Design the beam between a drone's hub and one motor pod. Measure from its hub end, which butts on a wall in a clamp of 25.1 mm bore that grips the first 31 mm. A level M3 bolt crosses it at 12 mm. The outer end butts on the pod's wall at 287 mm, inside a second 25.1 mm bore whose mouth is at 259 mm. From that wall a 2.5 mm dowel stands 3 mm toward the hub, centred 11.9 mm above the axis; it must set the motor upright.

The rotor pulls up with 39 N at 336 mm, and may rise 1.5 mm at most from this part's bending. Two 3.4 mm supply leads and a 1.6 mm signal lead run inside, past the bolt, in a sleeve made to suit. We can't cut carbon fibre. 900 a year, outdoors.

Stiffness decides this one. Between the clamps 228 mm are free, and the rotor sits 77 mm farther out. A 25 x 1 mm tube has I = 5438 mm⁴; in 6061-T6 the rotor rises 39 x 9.31 million / (69,000 x 5438) = 0.97 mm, inside the 1.5 allowed. Stress at the hub clamp's mouth is 39 x 305 / 435 = 27 MPa, so strength is no issue.

Drawn tube comes at this size, so the work is a saw cut to 287 mm, a hole and a notch, then anodising. The 3.1 mm cross hole lies level, on the neutral axis for thrust, and inside the clamp.

At the outer end a notch 2.55 mm wide is cut in the top wall only. It slides over the dowel with 0.05 mm of play and sets the angle, while nothing crosses the bore where the leads run. The drilling jig locates on that notch, so hole and notch agree.

The model, in build123d:

```python
"""Arm tube. Z = 0 at its hub end, and Z runs out to the pod; -X is up on the drone."""

from build123d import *

WIDTH = 1075
TUBE_D, TUBE_WALL = 25, 1
PIVOT_R = 158
FORK_FRONT = 5
TUBE_STOP = 5
SOCKET_FLOOR = FORK_FRONT + TUBE_STOP
CROSS_X = 22
CROSS_HOLE = 3.1
POD_L = 82
POD_R = (WIDTH - POD_L) / 2 - 0.5
POD_PIN = (2.5, 6)
POD_PIN_DEPTH = 3
NOTCH = (POD_PIN[0] + 0.05, POD_PIN[1] - POD_PIN_DEPTH)
TUBE_FROM = PIVOT_R + SOCKET_FLOOR
ARM_L = POD_R - POD_L / 2 - TUBE_FROM
UP = (Align.CENTER, Align.CENTER, Align.MIN)
Y = Vector(0, 1, 0)


def rod(at, way, d, length, mode=Mode.ADD):
    with Locations(Plane(at, z_dir=way)):
        Cylinder(d / 2, length, align=UP, mode=mode)


def bore(at, way, d, depth):
    rod(at, way, d, depth, Mode.SUBTRACT)


def tube(d, inner, length):
    with BuildPart() as piece:
        with BuildSketch():
            Circle(d / 2)
            Circle(inner / 2, mode=Mode.SUBTRACT)
        extrude(amount=length)
    return piece.part


with BuildPart() as arm:
    add(tube(TUBE_D, TUBE_D - 2 * TUBE_WALL, ARM_L))
    bore((0, -TUBE_D, CROSS_X - SOCKET_FLOOR), Y, CROSS_HOLE, 2 * TUBE_D)
    with BuildSketch(Plane.YZ):  # the notch for the pod's dowel
        with Locations((0, ARM_L)):
            SlotCenterToCenter(2 * NOTCH[1], NOTCH[0], rotation=90)
    extrude(amount=-TUBE_D, mode=Mode.SUBTRACT)

result = arm.part
```
